First-stage rotor of a two-stage 40 mm fan: 28 CFM free and 250 Pa shut off, at 15,500 rpm. It turns anticlockwise seen from the nose, and draws air from the nose toward the motor.

Datum is the open rim of the steel rotor cup that drives it, z toward the nose. The cup is 20.8 across and 14.2 high with a 2.4 corner radius. On top of it sits a brass bush, 7.8 across, up to z 16.7. The duct's radius is 18.89 at z 0 and grows by 0.6° to the fan's end at z 21.2. Three struts stand behind the rotor, from z -3.8 down. Keep the tip gap between 0.3 and 0.6.

Balance is corrected by hand, by adding small weights. The motor is warm, and the material must be V0. 300,000 a year.

The hub has to grip the cup and stay stiff when warm, so it is moulded in PBT-GF30 V0 straight over cup and bush. It is 23 across at its shoulder, 1.1 thick over the cup, and closes in a rounded nose at z 17.2.

Five blades share no factor with the three struts, which avoids all blades passing struts at once. Each twists by about 57° over its length. Blades stand 72° apart, so none hides another along the axis, and the mould opens with a straight pull. Behind each blade the hub's draft is reversed for the same reason.

The tips follow the duct's 0.6° with a gap of 0.44. At 15,500 rpm a blade pulls on its root with 1,600 x 1,623² x 0.015 x 0.007, about 0.4 MPa, or somewhat more where the root is thinner: no concern.

Ten pockets in the nose, 2.6 wide and 2 deep on radius 6.9, take balancing putty.

The part in CadQuery (millimetres):

```python
"""Inlet impeller. z runs toward the nose; the cup's open rim, the brief's datum, lies at z = 5.3 here."""

from math import copysign, cos, radians, sin, tan
import cadquery as cq

DRAFT = 0.6
SLOPE = tan(radians(DRAFT))
FAN = 40
BORE_R = 18.8
CUP_D, CUP_T, CUP_R, CUP_RIM, CUP_TOP = 20.8, 0.8, 1.6, 5.3, 19.5
HUB_R, SHOULDER_Z, NOSE_Z, BUSH_D = 11.5, 17, 22.5, 7.8
POCKETS, POCKET_D, POCKET_R, POCKET_DEPTH = 10, 2.6, 6.9, 2
TIP_GAP, BLADE_T = 0.4, 1.5
INLET_BLADES = dict(count=5, nose_r=9.2, rows=[(5, 10), (14, 31), (23, 70)])


def turned(profile):
    """Revolves the profile (r, z) about z."""
    return cq.Workplane("XZ").polyline(profile).close().revolve(360, (0, 0, 0), (0, 1, 0))


def cup_form():
    return (
        cq.Workplane("XY", origin=(0, 0, CUP_RIM))
        .circle(CUP_D / 2)
        .extrude(CUP_TOP - CUP_RIM)
        .faces(">Z")
        .edges()
        .fillet(CUP_R + CUP_T)
    )


def blade_stations(rows, steps=6):
    """z and angle along a blade, on the parabola through its three rows."""
    (z0, a0), (_, a1), (z2, a2) = rows
    return [(z0 + (z2 - z0) * t, a0 + (4 * a1 - 3 * a0 - a2) * t + 2 * (a0 + a2 - 2 * a1) * t * t) for t in (k / steps for k in range(steps + 1))]


def blade_sweep(rows, beyond=0):
    """The room that the blades turn through: the tips follow the duct, the outer edges lean forward."""
    high, tip = rows[-1][0] - 0.5, BORE_R - TIP_GAP + beyond
    return [(HUB_R - 0.5, CUP_RIM), (tip + SLOPE * CUP_RIM, CUP_RIM), (tip + SLOPE * high, high), (BORE_R - 3.5, high), (HUB_R - 0.5, SHOULDER_Z - 0.8)]


def behind_blade(rows):
    """What one blade hides, seen from the nose."""
    end = rows[-1][1] + copysign(3, rows[-1][1] - rows[0][1])
    sections = []
    for z, angle in blade_stations(rows):
        corners = [(4, angle), (FAN * 0.7, angle), (FAN * 0.7, end), (4, end)]
        points = [cq.Vector(r * cos(radians(a)), r * sin(radians(a)), z) for r, a in corners]
        sections.append(cq.Wire.makePolygon(points, close=True))
    hidden = cq.Workplane(obj=cq.Solid.makeLoft(sections))
    return hidden.intersect(turned(blade_sweep(rows, 1)))


def make_impeller(count, nose_r, rows):
    flare = SLOPE * (SHOULDER_Z - CUP_RIM)

    sections = []
    for k, (z, angle) in enumerate(blade_stations(rows)):
        w = BLADE_T * (0.8 + 0.2 * sin(radians(30 * k)))
        corners = [(HUB_R - 1, -w * 0.55), (BORE_R + 1, -w * 0.7), (BORE_R + 1, w * 0.7), (HUB_R - 1, w * 0.55)]
        section = cq.Wire.makePolygon([cq.Vector(x, y, 0) for x, y in corners], close=True)
        sections.append(section.moved(cq.Location((0, 0, z), (0, 0, 1), angle)))
    blade = cq.Workplane(obj=cq.Solid.makeLoft(sections)).intersect(turned(blade_sweep(rows)))

    # Behind each blade the hub's draft runs the other way
    relief = behind_blade(rows).cut(
        turned([(0, 0), (HUB_R - 0.05 - SLOPE * SHOULDER_Z, 0), (HUB_R - 0.05 + SLOPE * SHOULDER_Z, 2 * SHOULDER_Z), (0, 2 * SHOULDER_Z)])
    )

    impeller = (
        cq.Workplane("XZ")
        .moveTo(0, NOSE_Z)
        .lineTo(0, CUP_RIM)
        .lineTo(HUB_R + flare, CUP_RIM)
        .lineTo(HUB_R, SHOULDER_Z)
        .tangentArcPoint((nose_r, NOSE_Z), relative=False)
        .close()
        .revolve(360, (0, 0, 0), (0, 1, 0))
    )
    angles = [360 / count * k for k in range(count)]
    for angle in angles:
        impeller = impeller.cut(relief.rotate((0, 0, 0), (0, 0, 1), angle))
    for angle in angles:
        impeller = impeller.union(blade.rotate((0, 0, 0), (0, 0, 1), angle))

    # Moulded over the cup and round its knurled bush; the pockets take balancing putty, which is left out
    bush = cq.Workplane("XY").circle(BUSH_D / 2).extrude(NOSE_Z + 1)
    pockets = (
        cq.Workplane("XY", origin=(0, 0, NOSE_Z))
        .polarArray(POCKET_R, 0, 360, POCKETS)
        .circle(POCKET_D / 2)
        .extrude(-POCKET_DEPTH)
    )
    return impeller.cut(cup_form()).cut(bush).cut(pockets)


result = make_impeller(**INLET_BLADES)
```
